- Holds both jaw pivots of a pneumatic gripper, guides the fork that drives them, and keeps the cylinder's cover in. Datum: centre of the body's top face, z up.
- Body: 33 mm bore mouth; M3 threads at (±19.5, ±13), screw heads 5.5 mm; 3 mm dowel at (19.5, 6.5), standing 3 mm proud.
- Cover: top at z −11.9, pushed up by air with as much as 643 N.
- Jaws: hubs 25 mm across, 6 thick, on 5 mm m6 pins 28 long, at x ±13, z 18.
- Fork: 18.95 × 14 mm, sliding along z, with two 4 mm cross pins 20 mm long at x ±6.
- Around the foot: a frame, 47 × 34 mm inside, 5 high.
- Cap: clips pass at x ±2, between y 14.7 and 16.2 on both sides; locating ribs at x ±22.15.
- One jaw may bring 6.2 N m about any axis, and the fork 990 N along x.
- 3,000 a year.

Everything that sets the jaws' accuracy meets here, so it is one piece of 6061-T6, milled from flat bar and hard anodised where jaws and fork slide. Pilot, seating face and fork way are cut in one set-up.

The way is 19 mm wide, 0.05 more than the fork, and its side walls take the 990 N. It is 24 mm deep, so the 20 mm cross pins cannot work out. The hub slot is 6.05 mm wide: a twisted hub bears on the cheeks, with about 6,200/12.5 = 500 N, before it cocks on its pin.

Only 1 mm of wall is left between pivot pin and way, and a press fit would bulge it. The seats are therefore 5.02 mm, a slip fit, and 4.99 only in the last 5 mm of the rear cheek.

A 32.96 mm pilot centres the block and reaches down to the cover. Pilot and flange are cut back to y ±14 where the clips pass.

The part in FreeCAD (millimetres):

```python
"""Pivot block."""

import math

import FreeCAD as App
import Part
from FreeCAD import Vector

WIDTH = 51  # over the crowned narrow faces
FACE_WIDTH = 48  # of the flat wide faces
DEPTH = 38
CORNER_R = 0.9
BODY_H = 65
PLATE_H = 5
CROWN_SAG = (WIDTH - FACE_WIDTH) / 2
CROWN_R = (DEPTH**2 / 4 + CROWN_SAG**2) / (2 * CROWN_SAG)
EDGE_BREAK = 0.3
PIVOT_X = 13
PIVOT_Z = 83
OVERTRAVEL = 1.5  # degrees past parallel with nothing between the jaws, and no air
OPENING = 90
OVERSWING = 0.5  # degrees further until the bumper is flat
HUB_T = 6
PIVOT_PIN_D, PIVOT_PIN_L = 5, 28  # ISO 8734
PRESS = 0.01  # the pins are bought, and m6: 0.004 to 0.012 over size. So their fits are made in the holes
PIVOT_SEAT = PIVOT_PIN_D - PRESS
PIVOT_SLIP, PIVOT_SEAT_L = PIVOT_PIN_D + 0.02, 5  # a pin slides through the cheeks, and only its far end is pressed: clear of the thin wall to the guide's way
PIN_X = 6
CRANK = PIVOT_X - PIN_X  # from the pivot to the line that the drive pin runs on
SLOT_ANGLE = 33  # the slot points inward, so far below the level with the jaws parallel
SLOT_OFFSET = 2  # its centre line passes below the pivot


def pin_z(opening):
    """Height of the drive pins, the jaws opened so many degrees from parallel."""
    a = math.radians(opening - SLOT_ANGLE)
    return PIVOT_Z + (CRANK * math.sin(a) - SLOT_OFFSET) / math.cos(a)


def lift(opening):
    """The piston's way up from where it rests closed, at that opening."""
    return pin_z(opening) - pin_z(-OVERTRAVEL)


STROKE = lift(OPENING + OVERSWING)  # 14.5
PISTON_Z = 15.5
FOOT_H = 2
LAND = 1.5
SEAL_GROOVE_W = 3.2
SEAL_GROOVE_Z = FOOT_H + LAND
MAGNET_H = 3
MAGNET_GROOVE_W = MAGNET_H + 0.1
MAGNET_GROOVE_Z = SEAL_GROOVE_Z + SEAL_GROOVE_W + LAND
PISTON_H = MAGNET_GROOVE_Z + MAGNET_GROOVE_W + LAND
MOUTH_D = 33  # the top of the bore is wider than both seals, which pass the clips' groove without touching
COVER_Z = PISTON_Z + PISTON_H + STROKE
COVER_H = 10.3
BLOCK_PLAY = 0.2  # of its flange in the frame around the foot
PILOT_D, PILOT_L = MOUTH_D - 0.04, BODY_H - COVER_Z - COVER_H
CHEEK_W, CHEEK_D, CHEEK_H = 44, PIVOT_PIN_L, 26.5  # the pivot pins are pressed flush
CHEEK_GAP = HUB_T + 0.05  # a tilting hub bears on the cheeks before its bore cocks on the pin
CHEEK_BEVEL = 3
CHEEK_CORNER_R = 1
WAY_W, WAY_D, WAY_R = 19, 24, 5.2  # the guide slides between its narrow walls, which take the side force when one jaw alone is loaded
WAY_LEAD = 0.5
CLIP_ROOM_W = 20  # the cap's clips pass the flange here
BLOCK_SCREW_HOLE = 3.4
BLOCK_SCREW_X, BLOCK_SCREW_Y = 19.5, 13
HEAD_ROOM_R = 3.1
DOWEL_AT = (BLOCK_SCREW_X, 6.5)
DOWEL_HOLE, DOWEL_HOLE_L = 3.1, 4
PLATE_WALL = 2
SIDES = (-1, 1)


def slope(degrees):
    return math.tan(math.radians(degrees))


BLOCK_SCREWS = [(x * BLOCK_SCREW_X, y * BLOCK_SCREW_Y) for x in SIDES for y in SIDES]


def crown_x(y):
    """Half the body's width at y."""
    return WIDTH / 2 - CROWN_R + math.sqrt(CROWN_R**2 - y**2)


def crowned(x, y, middle):
    """A face with flat wide sides and arcs for the narrow ones, from its corner and half its width in the middle."""
    return Part.Face(Part.Wire([
        Part.LineSegment(Vector(-x, -y, 0), Vector(x, -y, 0)).toShape(),
        Part.Arc(Vector(x, -y, 0), Vector(middle, 0, 0), Vector(x, y, 0)).toShape(),
        Part.LineSegment(Vector(x, y, 0), Vector(-x, y, 0)).toShape(),
        Part.Arc(Vector(-x, y, 0), Vector(-middle, 0, 0), Vector(-x, -y, 0)).toShape(),
    ]))


def polygon(*points):
    return Part.Face(Part.makePolygon([Vector(*p) for p in points + points[:1]]))


def upright_edges(shape):
    return [e for e in shape.Edges if e.BoundBox.ZLength > 1]


def rounded_box(w, d, h, r):
    """Centred on z, standing on z = 0, its upright edges rounded."""
    box = Part.makeBox(w, d, h, Vector(-w / 2, -d / 2, 0))
    return box.makeFillet(r, upright_edges(box))


def turned(*points):
    """A solid of revolution about z, from its corners (radius, z)."""
    profile = polygon(*[(x, 0, z) for x, z in points])
    return profile.revolve(Vector(0, 0, 0), Vector(0, 0, 1), 360)


def drill_point(d):
    """Length of a 140 degree point."""
    return d / 2 * slope(20)


def make_flange():
    """It lies inside the frame around the foot, with a bay in each wide side."""
    inset = PLATE_WALL + BLOCK_PLAY
    y = DEPTH / 2 - inset
    plate = crowned(crown_x(y) - inset, y, WIDTH / 2 - inset).extrude(Vector(0, 0, PLATE_H))
    plate = plate.makeFillet(CORNER_R, upright_edges(plate))
    bay = rounded_box(CLIP_ROOM_W, DEPTH, PLATE_H, WAY_R)
    for side in SIDES:
        plate = plate.cut(bay.translated(Vector(0, side * (CHEEK_D + DEPTH) / 2, 0)))
    return plate


def make_pilot():
    r, y = PILOT_D / 2, CHEEK_D / 2
    return crowned(math.sqrt(r**2 - y**2), y, r).extrude(Vector(0, 0, -PILOT_L))


def make_cheeks():
    """The corners make room for the screws."""
    body = Part.makeBox(CHEEK_W, CHEEK_D, CHEEK_H, Vector(-CHEEK_W / 2, -CHEEK_D / 2, 0))
    room = rounded_box(4 * HEAD_ROOM_R, 4 * HEAD_ROOM_R, CHEEK_H, HEAD_ROOM_R)
    for x, y in BLOCK_SCREWS:
        body = body.cut(room.translated(Vector(x + math.copysign(HEAD_ROOM_R, x), y + math.copysign(HEAD_ROOM_R, y), 0)))
    corners = [e for e in upright_edges(body) if abs(e.CenterOfMass.x) > CHEEK_W / 2 - 0.01]
    return body.makeFillet(CHEEK_CORNER_R, corners)


r = DOWEL_HOLE / 2
dowel_hole = turned((0, 0), (r + EDGE_BREAK, 0), (r, EDGE_BREAK), (r, DOWEL_HOLE_L), (0, DOWEL_HOLE_L + drill_point(DOWEL_HOLE)))
block = make_flange().multiFuse([make_pilot(), make_cheeks()]).removeSplitter()

# The way for the guide; it and the pilot are led in
way = rounded_box(WAY_W, WAY_D, 2 * CHEEK_H, WAY_R)
block = block.cut(way.translated(Vector(0, 0, -CHEEK_H))).removeSplitter()
block = block.makeChamfer(WAY_LEAD, [e for e in block.Edges if e.CenterOfMass.z < -PILOT_L + 0.01])

# The slot for the hubs parts the two cheeks
x, y = -WIDTH / 2, CHEEK_GAP / 2
slot = polygon(
    (x, -y, PLATE_H),
    (x, y, PLATE_H),
    (x, y, CHEEK_H - WAY_LEAD),
    (x, y + 2 * WAY_LEAD, CHEEK_H + WAY_LEAD),
    (x, -y - 2 * WAY_LEAD, CHEEK_H + WAY_LEAD),
    (x, -y, CHEEK_H - WAY_LEAD),
)
block = block.cut(slot.extrude(Vector(WIDTH, 0, 0)))
for side in SIDES:
    x, y = side * CHEEK_W / 2, -DEPTH / 2
    bevel = polygon(
        (x + CHEEK_BEVEL, y, CHEEK_H),
        (x, y, CHEEK_H + CHEEK_BEVEL),
        (x - CHEEK_BEVEL, y, CHEEK_H),
        (x, y, CHEEK_H - CHEEK_BEVEL),
    )
    block = block.cut(bevel.extrude(Vector(0, DEPTH, 0)))

# Pivot seats, led in from the front
pivot_hole = turned(
    (0, 0),
    (PIVOT_SLIP / 2 + EDGE_BREAK, 0),
    (PIVOT_SLIP / 2, EDGE_BREAK),
    (PIVOT_SLIP / 2, CHEEK_D - PIVOT_SEAT_L),
    (PIVOT_SEAT / 2, CHEEK_D - PIVOT_SEAT_L),
    (PIVOT_SEAT / 2, CHEEK_D),
    (0, CHEEK_D),
)
for side in SIDES:
    place = App.Placement(Vector(side * PIVOT_X, -CHEEK_D / 2, PIVOT_Z - BODY_H), App.Rotation(Vector(1, 0, 0), -90))
    block = block.cut(pivot_hole.transformed(place.toMatrix()))

# Screws and dowel
for x, y in BLOCK_SCREWS:
    block = block.cut(Part.makeCylinder(BLOCK_SCREW_HOLE / 2, PLATE_H, Vector(x, y, 0)))
block = block.cut(dowel_hole.translated(Vector(*DOWEL_AT, 0)))

result = block.removeSplitter()
Part.show(result)
```
